- Middle gear of a floor robot's wheel drive, one in each wheel: 120,000 a year.
- Datum: the gear's own axis; Z outward.
- It turns on a fixed steel pin of 2 diameter, between bosses at Z 2.6 and Z 11.6.
- Driven by an acetal pinion: module 0.6, 12 teeth, profile shift +0.35, Z 6.4 to 11.4, 18 away. Step down 4:1.
- Drives an acetal gear: module 0.7, 50 teeth, shift -0.35, Z 2.8 to 7.4, 21.7 away. Step down 50:12.
- The driven gear's hub, 9 across, rises to Z 9.8.
- Load on the driven gear: 0.23 N m running, 0.7 N m at peak.
- Speed about 380 rpm; greased, closed case; quiet running wanted.

Both neighbours are acetal, so this gear is nylon: unlike plastics wear each other less, and nylon runs quietly. Wheel and pinion are moulded as one piece, which needs no joint to carry the torque.

The ratios give 48 teeth on the wheel and 12 on the pinion. Twelve teeth would be undercut at the root, so the pinion has a shift of +0.35. At peak its teeth carry 0.7/0.0175 = 40 N over 4.6 mm of face, about 41 MPa with a form factor of 0.3. In normal running it is 14 MPa.

The wheel starts at Z 7.8, 0.4 mm above the driven gear, and passes outside that gear's hub. Its web is 1.6 mm thick, sunk 1 mm on both sides, and matches the rim's thickness so that the gear cools evenly and stays round. The bore of 2.15 mm runs on the pin over the full 8.6 mm, and 0.2 mm is free at each end.

The model, in CadQuery:

```python
"""Second gear."""

from math import acos, cos, degrees, pi, radians, sin, tan
import cadquery as cq

THIN = 1.6
PINION_TEETH, SHIFT = 12, 0.35
WHEEL_STAGES = [(0.5, 42), (0.6, 48), (0.7, 50)]  # module and wheel teeth: 58.3 to 1
GEAR_Z0 = 2.8
GEAR_Z1 = 11.4
GEAR_PIN_D = 2


def polar(r, angle):
    return r * cos(radians(angle)), r * sin(radians(angle))


def teeth(module, count, shift, z0):
    """Involute spur teeth of 20 degrees with backlash, one tooth on +X."""
    pitch, alpha = module * count / 2, radians(20)
    base, tip, root = pitch * cos(alpha), pitch + module * (1 + shift), pitch - module * (1.25 - shift)
    middle = (base + tip) / 2

    def half(r):
        press = acos(min(base / r, 1))
        return degrees((pi / 2 + 2 * shift * tan(alpha) - 0.1) / count + tan(alpha) - alpha - tan(press) + press)

    outline = cq.Workplane("XY", origin=(0, 0, z0)).moveTo(*polar(root, -half(base)))
    for k in range(count):
        mid = 360 * k / count
        if k > 0:
            outline = outline.lineTo(*polar(root, mid - half(base)))
        outline = (
            outline.lineTo(*polar(base, mid - half(base)))
            .threePointArc(polar(middle, mid - half(middle)), polar(tip, mid - half(tip)))
            .lineTo(*polar(tip, mid + half(tip)))
            .threePointArc(polar(middle, mid + half(middle)), polar(base, mid + half(base)))
            .lineTo(*polar(root, mid + half(base)))
        )
    return outline.close()


def gear_wheel(module, count, z0, z1, hub_d, shift=-SHIFT):
    """A toothed rim on a central web."""
    wheel = teeth(module, count, shift, z0).extrude(z1 - z0)
    inner, outer = hub_d / 2, module * (count - 3.2) / 2 - THIN
    depth = (z1 - z0 - THIN) / 2
    slope = depth * tan(radians(5))
    for z, floor in ((z0, z0 + depth), (z1, z1 - depth)):
        recess = (
            cq.Workplane("XZ")
            .polyline([(inner, z), (outer, z), (outer - slope, floor), (inner + slope, floor)])
            .close()
            .revolve(360, (0, 0, 0), (0, 1, 0))
        )
        wheel = wheel.cut(recess)
    return wheel


def gear_pinion(module, count, z0, z1):
    return teeth(module, count, SHIFT, z0).extrude(z1 - z0)


result = (
    gear_wheel(*WHEEL_STAGES[1], 7.8, GEAR_Z1, 10.6)
    .union(gear_pinion(WHEEL_STAGES[2][0], PINION_TEETH, GEAR_Z0, 7.8))
    .cut(cq.Workplane("XY", origin=(0, 0, GEAR_Z0)).circle((GEAR_PIN_D + 0.15) / 2).extrude(GEAR_Z1 - GEAR_Z0))
)
```
